Two shafts, a motor's and a ball screw's, can't be lined up perfectly. This middle piece of their coupling takes up the error and passes on 0.27 N m at up to 3,000 rpm.

Each shaft has an aluminium hub 16 mm across, with a tongue 3.96 mm wide and 3.2 mm high across its face, chamfered 0.7 mm at the tip. The hubs' faces stand 8.5 mm apart, and the tongues are at right angles. The screw's 5 mm end reaches 3 mm beyond its hub's face; the motor's reaches 1 mm beyond its own.

When a fitter pulls the motor off, the piece must stay on the screw. The new motor goes on blind, up to 10 degrees out of phase. Position is measured at the motor, and one turn moves the table 6 mm, so play here becomes table error; keep it below 0.01 mm. 1,000 a year.

Crossed slots let each tongue slide sideways, which is how the piece absorbs an offset. Acetal slides well on aluminium without grease. At 1,000 a year I turn it from rod and mill one slot in each face.

It is 16 mm across and 8 long, leaving 0.25 mm to each hub. Both slots are 3.2 mm deep, with 1.6 mm of web between them.

The slots differ on purpose. The screw's is 3.92 mm wide, 0.04 mm tight, so the disc stays there when the motor leaves. The motor's is 4.00 mm with 0.7 mm chamfers at the mouth; with the tongue's own chamfers they catch from 10 degrees out.

That 0.04 mm of play at 8 mm radius is 0.005 rad, or 0.005 mm at the table. The 5.4 mm bore lets the screw's end centre the disc to 0.3 mm along the tongue (the slot cuts away the wall that would stop it at 0.2), which also limits the offset it can take.

The part in CadQuery (millimetres):

```python
"""Coupling disc. Two crossed slots take up what the shafts are out of line. The one with the wide mouth is the motor's; the tight one keeps the disc on the screw's hub."""

import math
import cadquery as cq

LEAD_IN = 0.3  # chamfer at the mouth of the screw's slot
HUB_D = 16
TENON_W = 3.96
TENON_H = 3.2
TENON_LEAD_IN = 0.7  # on the tenon and on the motor's slot: they find each other from 10 degrees out of line
DISC_L = 8
DISC_BORE = 5.4
TENON_PLAY = 0.04
TENON_TIGHT = 0.04


def mirrored(half):
    return half + [(-x, y) for x, y in reversed(half)]


def disc_slot(plane, width, lead_in, face, floor):
    wall = face + math.copysign(lead_in, floor - face)
    points = mirrored([(width / 2, floor), (width / 2, wall), (width / 2 + lead_in, face)])
    return cq.Workplane(plane).polyline(points).close().extrude(HUB_D, both=True)


disc = (
    cq.Workplane("XY")
    .circle(HUB_D / 2)
    .circle(DISC_BORE / 2)
    .extrude(DISC_L)
    .cut(disc_slot("YZ", TENON_W + TENON_PLAY, TENON_LEAD_IN, 0, TENON_H))
    .cut(disc_slot("XZ", TENON_W - TENON_TIGHT, LEAD_IN, DISC_L, DISC_L - TENON_H))
)

result = disc
```
